- A cabinet has two lift-out doors without hinges. This piece secures them where they meet, once at the top and once at the foot.
- Datum: the doors' outer face and their meeting line.
- Top: each door's fold, 2 mm thick, has a 7 mm hole, 11 mm inside the face and 20 mm from the line. The fold lies 3 mm below the lid's surface. The lid has M3 threads 28 mm inside the face, 20 mm either side of the line. Two 6 x 16 mm dowel pins are to engage the folds.
- Foot: the floor has M3 threads 25.5 mm outside the face, 20 mm either side of the line. The doors' feet may move outward by 0.5 mm at most.
- Load: a hand's pull, up to 100 N a door.
- One piece for both places would halve the stores' list; 600 a year.

Both places have threads 40 mm apart, so one plate can serve twice: with pins at the top, and without them at the foot, where its edge is the stop.

It is 30 x 60 x 6 mm in S235, laser cut, drilled, coated and only then reamed, so that no paint lies in the pins' holes. The 3.4 mm screw holes lie 10 mm off the middle and the 6 mm reamed holes 7 mm off it on the other side. That makes the 17 mm between the lid's threads and the doors' holes. From the screws to the far edge is 25 mm, which leaves the 0.5 mm of play at the foot. The screw holes' clearance could add 0.2 mm to that, so the plate is pushed toward the doors while its screws are tightened.

Six millimetres of thickness gives each pin a press length equal to its diameter. An m6 pin in an H7 hole can still be up to 0.008 mm loose, and these hang, so they are set with retaining compound. Of 16 mm, 10 stand out below: past the 3 mm step, through the fold, and on. The fold pulls 7 mm below the middle of the press fit, so at 100 N the pressure there peaks at 100 / 36 + 6 x 700 / 216 = 22 MPa, which is low for steel.

The part in build123d (millimetres):

```python
"""Door keeper. The origin is the middle of its underside.

At the top that lies 18 mm inside the doors' outer face, with x inward; at the foot 15.5 mm outside it, with x outward. y = 0 is the doors' meeting line.
"""

from typing import NamedTuple
from build123d import *

PITCH = {2.5: 0.45, 3: 0.5, 4: 0.7, 5: 0.8, 6: 1.0, 8: 1.25, 10: 1.5, 20: 1.5}
CLEAR = {2.5: 2.9, 3: 3.4, 4: 4.5, 5: 5.5, 6: 6.6, 8: 9.0}
SINK = 2.24  # ISO 10642 head over its thread
G14_PITCH = 1.337
KEY_NOTCH = (3.2, 13)  # IEC 60947-5-1 key recess of a 22 mm hole: width, reach from the centre
KEEPER = (30, 60, 6)
KEEPER_SCREW = 10
KEEPER_PIN = -7
KEEPER_PITCH = 40
DOOR_PIN = 6
DOWN = (Align.CENTER, Align.CENTER, Align.MAX)


class Holes(NamedTuple):
    """A pattern of holes: plain, keyed (with a notch), reamed, dowel (blind and reamed), sunk (for a countersunk screw), tapped (right through) or blind (tapped)."""

    places: list
    kind: str
    size: float
    depth: float
    fine: float = 0  # the pitch, if it isn't the usual one
    reach: float = 0  # of the drill, where it runs on past the thread

    pitch = property(lambda h: h.fine or PITCH.get(h.size, G14_PITCH))
    core = property(lambda h: round((h.size - h.pitch) * 20) / 20)
    drilled = property(lambda h: h.reach or h.depth + 3 * h.pitch)


def drill(*patterns):
    """Takes patterns of holes out of the piece that is being built."""
    for holes in patterns:
        with Locations(*holes.places):
            Cylinder((CLEAR[holes.size] if holes.kind == "sunk" else holes.size) / 2, holes.depth, align=DOWN, mode=Mode.SUBTRACT)
            if holes.kind == "blind":
                Cylinder(holes.core / 2, holes.drilled, align=DOWN, mode=Mode.SUBTRACT)
            if holes.kind == "keyed":
                Box(*KEY_NOTCH, holes.depth, align=(Align.CENTER, Align.MIN, Align.MAX), mode=Mode.SUBTRACT)
            if holes.kind == "sunk":
                head = SINK * holes.size / 2
                add(Pos(0, 0, 1 - head) * Solid.make_cone(1, head + 0.3, head - 0.7), mode=Mode.SUBTRACT)


def keeper_pair(x, z):
    return [Pos(x, side * KEEPER_PITCH / 2, z) for side in (-1, 1)]


def keeper_holes():
    z = KEEPER[2]
    return [Holes(keeper_pair(KEEPER_SCREW, z), "plain", CLEAR[3], z), Holes(keeper_pair(KEEPER_PIN, z), "reamed", DOOR_PIN, z)]


with BuildPart() as keeper:
    with BuildSketch():
        RectangleRounded(*KEEPER[:2], 3)
    extrude(amount=KEEPER[2])
    drill(*keeper_holes())

result = keeper.part
```
